Inside a small quadcopter this part carries two circuit boards above the battery and holds the battery's plug. Datum: hull centre, y aft, z up from the hull's four mounting posts.

- Posts at (±14, −34) and (±16.6, 13), for 1.7 mm screws.
- Two hull ribs at y 47, tops at z 0, reach in to x ±14.8 and carry this part's edges there, without screws.
- Flight board, holes at (±12.7, −41.2) and (±12.7, −11.8); motor board, holes at (±11.9, −4.2) and (±11.9, 53.2). Undersides at z 4.7; 1.4 mm screws. The motor board has parts below too.
- A thumb presses a switch on the flight board at (0, −35.8).
- Plug: ears at (±8.4, −22.5), upper face z −6.6, body 4.4 thick. The battery pushes it forward; its leads rise to the motor board.
- Battery: ±14 wide, from y −20 aft, z −0.3 to −19.3. Slack motor leads beside it at y 15 to 33 must stay out of its way.
- Grip three 0.75 mm leads a side at (±14, −8, 12) and at y 23 beside the boards.
- Hull walls: ±18.8 at y 13, ±16.8 at y 55.
- 50,000 a year.

Everything here hangs on one level, so I use a 1.2 mm ABS plate, 31.6 mm wide and about 100 mm long, with features drawn straight up and down from it. That suits a plain two-part mould.

Eight studs, 3.5 mm tall, carry the boards. Windows between them make room for the motor board's lower parts and let the battery leads up. Two 1.4 mm high ribs stiffen the narrow strips that remain beside the rear windows. A cross rib reaches the flight board under the switch, so the thumb doesn't bend the board.

Below, two posts take the plug's ears, and a rib stands 0.1 mm ahead of its body to take the battery's push. Two skirts, 0.9 mm thick at the foot and 19.3 mm deep, wall off the battery from the slack leads; they keep more than 0.4 mm from it.

The leads are pinched in 0.65 mm slots, narrower than their 0.75 mm: upright forks at the front, side fingers at the rear.

CAD program (CadQuery, mm):

```python
"""Deck. It lies on the mounting posts at z = DECK_Z, so z here is 30.8 more than in the brief."""

import math
import cadquery as cq

WALL = 1.2
DRAFT = 1.0
RIB_DRAFT = 0.6
GAP = 0.1
BUTTON_Y = -35.8
BIG, SMALL = (1.7, 1.35, 1.9, 3.7, 3.6), (1.4, 1.1, 1.6, 3.1, 3.2)
PACK_FROM = -20
PACK_Z = 21
PACK_H = 19
PACK_PLAY = 0.3
PLUG_T = 4.4
PLUG_H = 6.4
PLUG_EARS = 8.4
DECK_Z, DECK_FROM, DECK_TO, DECK_HALF = 30.8, -44, 55, 15.8
DECK_SCREWS = [(14, -34), (16.6, 13)]
SKIRT_X, SKIRT_T, SKIRT_FROM, SKIRT_TO = 15.05, 0.9, 15.2, (38, 33)  # side walls of the battery tunnel, and their rear ends at deck and foot
BOARD_Z = 35.5
FLIGHT_BOARD, MOTOR_BOARD = (31, 35, -26.5), (29.4, 63, 24.5)  # width, length, y of the middle
BOARD_MARGIN = 2.8
GRIP_SLOT = 0.65
FRONT_GRIP = (14, -8, 42.8)
REAR_GRIP_Y = 23
PACK_FLOOR = PACK_Z - PACK_H / 2


def tan(degrees):
    return math.tan(math.radians(degrees))


def prism(x, y, w, l, z0, z1, draft=RIB_DRAFT):
    """True to its width and length at z0, and growing by the draft toward z1."""
    growth = 2 * abs(z1 - z0) * tan(draft)
    return (
        cq.Workplane("XY", origin=(x, y, z0))
        .rect(w, l)
        .workplane(offset=z1 - z0)
        .rect(w + growth, l + growth)
        .loft(ruled=True)
    )


def pegs(points, d, z0, z1, draft=RIB_DRAFT):
    """Round, d across at z0, and growing by the draft toward z1."""
    h = abs(z1 - z0)
    cone = cq.Solid.makeCone(d / 2, d / 2 + h * tan(draft), h, cq.Vector(0, 0, z0), cq.Vector(0, 0, z1 - z0))
    return cq.Workplane("XY").pushPoints(points).eachpoint(lambda loc: cone.moved(loc), True)


def pilot_holes(points, d, z0, z1):
    """Cored holes for thread-forming screws, d across at their mouths z0."""
    return pegs(points, d, z0, z1, -0.55)


def both(shape):
    """A feature of the right side, and its mirror image on the left."""
    return shape.mirror("YZ", union=True)


def pairs(points):
    return [(side * x, y) for x, y in points for side in (1, -1)]


def board_holes(board):
    w, l, y = board
    return pairs([(w / 2 - BOARD_MARGIN, y + s * (l / 2 - BOARD_MARGIN)) for s in (-1, 1)])


PLUG_Y = PACK_FROM - PACK_PLAY - PLUG_T / 2
DECK_WINDOWS = [(19, 4.4, -39.9), (19, 6, -30.2), (11, 18, PLUG_Y + 6.8), (20, 24, 10), (20, 26, 38.5)]  # width, length, y


def plate(w, l, y):
    """As thick as the deck, with rounded corners."""
    return cq.Workplane("XY", origin=(0, y, DECK_Z)).rect(w, l).extrude(WALL).edges("|Z").fillet(2)


def deck_skirt():
    """It keeps a rear motor's leads, which go slack as their arm folds, out of the battery's way."""
    lean = (DECK_Z - PACK_FLOOR) * tan(0.5)
    root_from, root_to = SKIRT_FROM, SKIRT_TO[0]
    foot_from, foot_to = SKIRT_FROM + lean, SKIRT_TO[1]
    return (
        cq.Workplane("XY", origin=(0, 0, DECK_Z))
        .moveTo(SKIRT_X, (root_from + root_to) / 2)
        .rect(SKIRT_T + 2 * lean, root_to - root_from)
        .workplane(offset=PACK_FLOOR - DECK_Z, origin=(0, 0, DECK_Z))
        .moveTo(SKIRT_X, (foot_from + foot_to) / 2)
        .rect(SKIRT_T, foot_to - foot_from)
        .loft(ruled=True)
    )


_, pilot, _, _, boss = SMALL
top, plug_top = DECK_Z + WALL, PACK_Z + PLUG_H / 2
studs, ears = board_holes(FLIGHT_BOARD) + board_holes(MOTOR_BOARD), pairs([(PLUG_EARS, PLUG_Y)])

deck_end = DECK_TO + 0.6
deck = plate(2 * DECK_HALF, deck_end - DECK_FROM, (DECK_FROM + deck_end) / 2)
screws = cq.Workplane("XY", origin=(0, 0, DECK_Z)).pushPoints(pairs(DECK_SCREWS))
deck = deck.union(screws.circle(2).extrude(WALL))
deck = deck.cut(
    cq.Workplane("XY", origin=(0, 0, DECK_Z)).pushPoints(pairs(DECK_SCREWS)).circle(BIG[2] / 2).extrude(WALL)
)
for w, l, y in DECK_WINDOWS:
    deck = deck.cut(plate(w, l, y))

# Fingers that grip the rear motors' leads
x, y = DECK_HALF + GRIP_SLOT, REAR_GRIP_Y
finger = (
    cq.Workplane("XY", origin=(0, 0, DECK_Z))
    .polyline([
        (DECK_HALF - 1, y - 3.6),
        (x + WALL, y - 3.6),
        (x + WALL, y + 2.6),
        (x + 0.5, y + 2.6),
        (x, y + 1.6),
        (x, y - 1.9),
        (DECK_HALF - 1, y - 1.9),
    ])
    .close()
    .extrude(WALL)
    .edges("|Z and >X and <Y")
    .fillet(0.8)
)
deck = deck.union(both(finger))

deck = deck.union(pegs(studs, boss, BOARD_Z, top))
(rib_x, rib_from), (_, rib_to) = studs[4], studs[6]
deck = deck.union(both(prism(rib_x, (rib_from + rib_to) / 2, WALL, rib_to - rib_from, top + 1.4, top, DRAFT)))

# A rib takes the thumb's force under the button, and two forks grip the front motors' leads
deck = deck.union(prism(0, BUTTON_Y, 24, 1.4, BOARD_Z, top))
x, y, z = FRONT_GRIP
fork = prism(x, y, 3.2, 1.1, z + 2.4, top).cut(prism(x, y, GRIP_SLOT, 2, z - 1.5, z + 3))
deck = deck.union(both(fork))

# Below: the skirts, the posts of the battery plug, and the rib that backs it
deck = deck.union(both(deck_skirt()))
deck = deck.union(pegs(ears, boss, plug_top, DECK_Z))
deck = deck.union(prism(0, PLUG_Y - PLUG_T / 2 - (WALL + GAP) / 2, 9, WALL - GAP, PACK_Z - 1, DECK_Z, 0.5))

deck = deck.cut(pilot_holes(studs, pilot, BOARD_Z, DECK_Z + 1))
deck = deck.cut(pilot_holes(ears, pilot, plug_top, plug_top + 5))

result = deck
```
